An open toothed belt, HTD 5M and 20 mm wide, pulls a robot's carriage with up to 300 N. Its two ends meet under the carriage, teeth down, and this piece grips them from below against a flat bar. The bar has eight holes for M4 screws from above, at 20 mm pitch along the belt (±10 and ±30 mm from the middle) and 13.5 mm to either side of its centre line; the screws reach about 5.9 mm below the belt's tooth-side face. The piece travels in a groove 40 mm wide, whose floor lies 7.5 mm below that same face. It must let the belt be replaced in place. One goes into each of 300 robots a year.

Friction alone is a poor hold on a belt that reverses at every stroke, so the teeth do the work. Sixteen grooves at 5 mm pitch give each belt end eight teeth, and the pull of 300 N is then 38 N a tooth. The tension that the belt is set to comes on top: if that is 300 N too, so that the slack side never goes loose, an end bears up to 600 N, or 75 N a tooth. Each groove is 3 mm wide, 2.1 mm deep and 23 mm long. Its ends are round, so it has its full width over 20 mm, just the belt's own, and the belt must be laid in the middle.

The plate is 80 x 38 x 6 mm. That leaves 1 mm to each side of the travelling groove and 1.5 mm over its floor. Eight M4 threads go right through, so the screws use nearly all of the 6 mm and no nuts are needed where no spanner fits.

It is milled from 6061-T6 flat bar. At 300 a year, cutting sixteen short slots costs less than a tool for forming them.

The model, in CadQuery:

```python
"""Clamp plate. It holds each end of the belt by eight teeth."""

import cadquery as cq

BELT_PITCH = 5
MAIN_BELT_W = 20
CLAMP_W = 38
CLAMP_PLATE = (80, 6)
CLAMP_SCREWS = (20, 2 * 13.5, 4, 2)
GROOVE = (3, MAIN_BELT_W + 3, 2.1)

GROOVES = (BELT_PITCH, 1, CLAMP_PLATE[0] // BELT_PITCH, 1)

length, t = CLAMP_PLATE
groove_w, groove_length, groove_depth = GROOVE

plate = (
    cq.Workplane("XY", origin=(0, 0, -t))
    .box(length, CLAMP_W, t, centered=(True, True, False))
    .faces(">Z")
    .workplane()
    .rarray(*GROOVES)
    .slot2D(groove_length, groove_w, 90)
    .cutBlind(-groove_depth)
    .faces(">Z")
    .workplane()
    .rarray(*CLAMP_SCREWS)
    .hole(4)
)

result = plate
```
